Datum: the flat top of an ISO 200 port, 213 to 240 mm across, with a 213 mm bore. Your part is the foot of an upright filter element, and seats and seals on that face with a bought FKM O-ring, 215 mm bore by 5 mm cord.

On it stands a rolled core, 215 mm outside and 210 inside, pressing down with 26 kN. Its end may be up to 15 mm above the datum, and its lowest holes, 12 mm across, start 4 mm above that end. A pleated pack of 250 mm surrounds it, ending 1 mm higher, give or take 1 mm; its ends must be closed gas-tight.

Clean gas, 900 m³/h, leaves down the middle past an M24 rod. Oil, 9 kg/h, comes through the core's lowest holes and must leave apart from the gas, by a tube with a G1/8 male end inside the port's bore.

Room is 330 mm across. Hot oil, washing, 200 °C at most. 300 a year; the lathe can't cut face grooves.

Three ring grooves do most of the work here. They are milled, with R0.5 in the floors, in a turned 304L ring cut from plate.

The outer one on top, 208 to 253 mm across and 7 deep, is a cup for epoxy. It closes the pleat ends, while the core stands on its metal floor, 11 mm above the port. Filled to 6.5 mm, it leaves most of the core's lowest holes open.

Oil passes through them into the second groove, a gutter from 180 to 204 mm, 10 deep. It holds 72 ml, about 25 seconds of flow, and drains through a G1/8 hole at radius 96 with 12 mm of metal to thread. Its inner wall keeps oil out of the 175 mm outlet, where gas runs at 0.25/0.0236 = 10.6 m/s.

Underneath, a 212.7 mm pilot, 4 high, centres the part. The seal groove, 219 to 232.2 mm and 3.8 deep, stretches the ring 1.9% so that it stays in, and squeezes it about 23%.

The part in OpenSCAD (millimetres):

```openscad
// Outlet flange.

$fn = 96;
RING_FN = 240;  // facets round the flange
ARC_FN = 24;  // facets of a full circle in the section's small radii
eps = 0.01;

CORE_D = 215;  // rolled and seam-welded
CORE_T = 2.5;
LEAD_IN = 1;  // chamfer on the pilot's lower outer edge
POCKET_D = 253;
POCKET_DEPTH = 7;
CORE_PLAY = 1;  // a side, between the rolled core and the cup's inner wall
EDGE = 0.5;  // chamfer on the edges of outlet, collar and rim
FLANGE_D = 296;
FLANGE_T = 10;
COLLAR_D = 272;
COLLAR_H = 8;
COLLAR_FILLET = 1.5;
PILOT_D = 212.7;  // centres in the 213 bore of an ISO-K200 or ISO-F200 port (ISO 1609)
PILOT_H = 4;
OUTLET_D = 175;
GUTTER_D = 192;  // middle diameter; its inner wall keeps the oil out of the outlet
GUTTER_W = 12;
GUTTER_DEPTH = 10;
DRAIN_D = 9.728;
GROOVE_D = 219;  // static face seal after ISO 3601-2, on the port's face
GROOVE_W = 6.6;
GROOVE_DEPTH = 3.8;
GROOVE_LIP = 0.2;  // edge break at the seal groove's lips
FLOOR_R = 0.5;  // radius in the floors of all grooves
SPIGOT_D = CORE_D - 2 * (CORE_T + CORE_PLAY);
FLANGE_H = FLANGE_T + COLLAR_H;
FLANGE_FLOOR = FLANGE_H - POCKET_DEPTH;

// The section of a ring groove in a face.
module face_groove(inner_d, outer_d, face, floor) {
    side = sign(face - floor);
    hull() {
        for (x = [inner_d / 2 + FLOOR_R, outer_d / 2 - FLOOR_R])
            translate([x, floor + side * FLOOR_R])
                circle(FLOOR_R, $fn = ARC_FN);
        translate([inner_d / 2, side > 0 ? face : face - eps])
            square([(outer_d - inner_d) / 2, eps]);
    }
}

// The 45 degree edge break at both lips of the seal groove.
module groove_lips() {
    inner = GROOVE_D / 2;
    outer = inner + GROOVE_W;
    polygon([
        [inner - GROOVE_LIP - eps, -eps],
        [outer + GROOVE_LIP + eps, -eps],
        [outer, GROOVE_LIP],
        [inner, GROOVE_LIP]
    ]);
}

module blank_section() {
    polygon(concat(
        [
            [OUTLET_D / 2, -PILOT_H + EDGE],
            [OUTLET_D / 2 + EDGE, -PILOT_H],
            [PILOT_D / 2 - LEAD_IN, -PILOT_H],
            [PILOT_D / 2, -PILOT_H + LEAD_IN],
            [PILOT_D / 2, 0],
            [FLANGE_D / 2 - EDGE, 0],
            [FLANGE_D / 2, EDGE],
            [FLANGE_D / 2, FLANGE_T - EDGE],
            [FLANGE_D / 2 - EDGE, FLANGE_T]
        ],
        [
            for (a = [270 : -360 / ARC_FN : 180])
                [COLLAR_D / 2 + COLLAR_FILLET * (1 + cos(a)),
                 FLANGE_T + COLLAR_FILLET * (1 + sin(a))]
        ],
        [
            [COLLAR_D / 2, FLANGE_H - EDGE],
            [COLLAR_D / 2 - EDGE, FLANGE_H],
            [OUTLET_D / 2 + EDGE, FLANGE_H],
            [OUTLET_D / 2, FLANGE_H - EDGE]
        ]
    ));
}

module section() {
    difference() {
        blank_section();
        face_groove(SPIGOT_D, POCKET_D, FLANGE_H, FLANGE_FLOOR);
        face_groove(GUTTER_D - GUTTER_W, GUTTER_D + GUTTER_W, FLANGE_H, FLANGE_H - GUTTER_DEPTH);
        face_groove(GROOVE_D, GROOVE_D + 2 * GROOVE_W, 0, GROOVE_DEPTH);
        groove_lips();
    }
}

module flange() {
    difference() {
        rotate_extrude($fn = RING_FN)
            section();
        // drain, from the gutter's floor down
        translate([GUTTER_D / 2, 0, -PILOT_H - 1])
            cylinder(d = DRAIN_D, h = FLANGE_H + PILOT_H + 2);
    }
}

flange();
```
